A heavy flywheel spins in vacuum inside a sealed housing, which itself turns on two trunnions. Design the housing's middle body. Origin: its centre; the wheel spins about z, the trunnions lie on x.

- Wheel: 290 mm diameter, 100 mm wide.
- A lid closes each end, with its face at z = ±65 mm. It has a 309.9 mm spigot, 6 mm long, and four M6 clearance holes on a 165 mm radius, at 45° to x.
- A 3 mm cord O-ring of 310 mm bore lies round each spigot.
- Steel trunnions: 25.07 mm diameter, pressed 18 mm deep, with their bearings centred 14 mm outside the body.
- A 6 mm copper tube for pumping out enters on +y.
- Supports stand at x = ±184 mm.
- The assembly weighs 52 kg and sees 4.7 g at launch; in use it passes on 147 N m.
- 1 bar outside.

Four a year.

The wheel and the lids' spigots fix a 310 mm bore, which leaves 10 mm round the wheel. A 350 mm outside gives a 20 mm wall, enough for the 18 mm trunnion seats and the M6 threads.

The trunnions' 0.07 mm press raises roughly 100 MPa at the bore, for good. I chose aluminium 7075-T73 for it: under lasting tension across the grain the stronger 7075-T6 can crack by stress corrosion from about 50 MPa, while T73 stands about 300 MPa. In this thickness T73 also yields only at about 300 MPa; the bore's 100 MPa of tension and the equal pressure on it count together as 200 MPa. Launch adds little: 1.2 kN on each trunnion gives about 23 MPa on its seat.

The ring is milled, since it has features on both ends and three sides. Each end has a step in the bore, 4 mm wide and 2.4 mm deep, that with the lid forms the O-ring's groove: 20% squeeze on a 3 mm cord. Outside pressure pushes the ring inward onto the spigot.

That pressure also holds each lid on with about 7.5 kN, so four screws an end are enough. Their threads are blind. The 6 mm hole takes the copper tube.

The model, in CadQuery:

```python
"""Gyro case, of aluminium 7075-T73. Pumped out through its pinch-off tube. O-rings seal the lids, and shafts bonded into the hollow trunnions close their bores."""

from math import radians, tan
import cadquery as cq

LEAD = 0.5  # a lead-in chamfer
PITCH = {6: 1}  # coarse threads
TRUNNION_D = 25
CASE_R = 175
CASE_BORE = 155
CASE_HALF = 65
LID_BOLT_R = 165
LID_GLAND = (4, 2.4)
PINCH_OFF = (6, 20)


def tapped(m, depth, spare=3):
    """Blind threads, drilled some pitches deeper."""
    core, end = (m - PITCH[m]) / 2, depth + spare * PITCH[m]
    return (
        cq.Workplane("XZ")
        .polyline([
            (0, 0),
            (m / 2, 0),
            (m / 2, -depth),
            (core, -depth),
            (core, -end),
            (0, -end - core / tan(radians(59))),
        ])
        .close()
        .revolve(360, (0, 0, 0), (0, 1, 0))
    )


gland_r, deep = CASE_BORE + LID_GLAND[0], LID_GLAND[1]
case = (
    cq.Workplane("XY")
    .circle(CASE_R)
    .circle(CASE_BORE)
    .extrude(CASE_HALF, both=True)
    .faces(">Z").workplane(origin=(0, 0, 0))
    .circle(gland_r)
    .cutBlind(-deep)
    .faces("<Z").workplane(origin=(0, 0, 0))
    .circle(gland_r)
    .cutBlind(-deep)
)
case = case.faces("<Z or >Z").edges().chamfer(LEAD)
case = case.edges("%CIRCLE").edges(cq.selectors.RadiusNthSelector(0)).chamfer(LEAD)

trunnion_bore = cq.Workplane("YZ").circle(TRUNNION_D / 2).extrude(CASE_R, both=True)
pinch_off_bore = cq.Workplane("XZ").circle(PINCH_OFF[0] / 2).extrude(-CASE_R)

thread = tapped(6, 14).val()
lid_threads = (
    cq.Workplane("XY", origin=(0, 0, CASE_HALF))
    .polarArray(LID_BOLT_R, 45, 360, 4)
    .eachpoint(lambda loc: thread.moved(loc), useLocalCoordinates=True)
)

result = (
    case
    .cut(trunnion_bore)
    .cut(pinch_off_bore)
    .cut(lid_threads)
    .cut(lid_threads.rotate((0, 0, 0), (1, 0, 0), 180))
)
```
